Please design the part that lines up a balance's magnet system and holds its temperature sensor. Heights are from the underside of the shelf that carries the magnet.

From below, these lie on one axis:
- shelf, 0 to 7 mm, bore 5 mm
- steel pot floor, 7 to 12 mm, bore 5 mm
- ring magnet, 12 to 18 mm, bore 5.2 mm
- steel pole disc, 18 to 23 mm, bore 5 mm

Pot and disc must be centred on the shelf, because the coil round the disc has only 0.4 mm of clearance. The part goes in last, from below, through a 6 mm hole in a moving guide whose top is at -4 mm. A moving screw tip comes down to 22.5 mm on the axis and must stay free.

The sensor is a bead 2.4 mm across. It belongs at 15 mm, halfway up the magnet, with its leads leaving below. Temperature is 10 to 30 °C, and the load is negligible. Yearly need: 4,000.

One tube can do both jobs: its outside centres the stack, and its bore takes the bead and its leads.

It is aluminium 6061-T6. A steel tube would carry part of the magnet's flux straight back through the middle, past the coil. Aluminium does not, and it conducts heat well from the surrounding parts to the bead.

The outside is 4.98 mm, so it slides into the 5 mm bores with 0.02 mm of play, small beside the coil's 0.4 mm. The bore is 2.5 mm, just over the bead, and leaves a wall of 1.24 mm.

At 21.5 mm long it starts flush with the shelf, clear of the guide below. It reaches 3.5 mm into the pole disc and ends 1 mm under the screw tip. A 0.4 mm chamfer on the upper end helps it find each bore, since the fitter pushes it in blind. It is glued to the pot, or it would slide back out through the guide's hole, and the bead is glued into its bore. It is turned, drilled and parted off from bar.

The part in CadQuery (millimetres):

```python
"""Core tube."""

import cadquery as cq

CELL_Z = (10, 66)
SLOT = 4
GUIDE_T = 5
SLOT_Z = (CELL_Z[0] + GUIDE_T + SLOT / 2, CELL_Z[1] - GUIDE_T - SLOT / 2)
CORE_D, CORE_BORE, CORE_LEAD, CORE_Z = 5, 2.5, 0.4, (SLOT_Z[0] + SLOT / 2, 40.5)  # a tube centres pot and pole disc on the shelf, and holds the thermistor inside the magnet


def turned(profile):
    """A solid of revolution from (radius, z) points."""
    return cq.Workplane("XZ").polyline(profile).close().revolve(360, (0, 0), (0, 1))


bore, r, length = CORE_BORE / 2, CORE_D / 2 - 0.01, CORE_Z[1] - CORE_Z[0]

result = turned([(bore, 0), (r, 0), (r, length - CORE_LEAD), (r - CORE_LEAD, length), (bore, length)])
```
